Needed: the rear closing panel of a bedside cabinet, 200 a year. It also keeps the case square, and must come off with a screwdriver, because the cupboard's sliding door is put in and taken out from behind.

Heights are from the floor, widths from the cabinet's middle.

1. The rear posts have rebates 6 mm deep whose outer edges lie 195 to each side. They are straight from 285 up; below that, their corners are rounded.
2. The top board's underside is at 695.
3. Three cross rails lie level with the rebates' bottoms. They have 2.5 mm pilot holes, 15 deep, at heights 292, 592 and 677, each in the middle and 140 to both sides.
4. Nothing may stand out behind the posts.
5. A foot that catches on carpet with 100 N racks the case.
6. Humidity ranges from 30 to 70%. The wood should match a red-brown cabinet.

A panel that squares the case has to keep its own size, so this is 6 mm plywood rather than a solid board, which would swell. It fills the rebates' depth and ends flush with the posts.

At 389 x 409.5 mm it has 0.5 of room at each side and at the top. It is sawn square, and its lower corners stay above the rounded ends of the rebates.

Nine 4 mm holes, countersunk to 7, match the rails' pilot holes and are drilled in a jig. Screws 3.5 x 20 reach 14 into the rails and can be undone to reach the door. 

The lowest row lies 7 mm above the panel's edge, so only 3.5 of wood is left beside the screw heads. That is its weak spot, and those screws should be tightened by hand.

The model, in CadQuery:

```python
"""Back, upright with its outer face toward +Y. The origin is in the middle of its lower edge, 285 above the floor."""

import cadquery as cq

WIDTH = 450
HEIGHT = 710
TOP_T = 15
POST, LEG = 42, 278
RAIL_H = 36
OPENING_H = 256
PLAY = 0.5
MORTISE_L = 20
DECK_EDGE = 12
THIN_PLY = 6
REBATE = 12
BACK_RISE = 7
HEAD_D = 7
CLEAR_D = 4
BACK_SCREWS = (-140, 0, 140)
IN_X = WIDTH / 2 - POST
SILL, CASE_TOP = LEG + RAIL_H, HEIGHT - TOP_T
LINTEL = SILL + OPENING_H
BACK_Z = LEG + BACK_RISE
TENON_DROP = DECK_EDGE + MORTISE_L / 2
SILL_Z = SILL - TENON_DROP
MID_Z = LINTEL + TENON_DROP
HIGH_Z = CASE_TOP - RAIL_H / 2

# Places (z, x) on the face at y = THIN_PLY / 2
BACK_HOLES = [(z - BACK_Z, x) for z in (SILL_Z, MID_Z, HIGH_Z) for x in BACK_SCREWS]

back = (
    cq.Workplane("XY")
    .box(
        2 * (IN_X + REBATE - PLAY),
        THIN_PLY,
        CASE_TOP - BACK_Z - PLAY,
        centered=(True, True, False),
    )
    .copyWorkplane(cq.Workplane("ZX", origin=(0, THIN_PLY / 2, 0)))
    .pushPoints(BACK_HOLES)
    .cskHole(CLEAR_D, HEAD_D, 90)
)

result = back
```
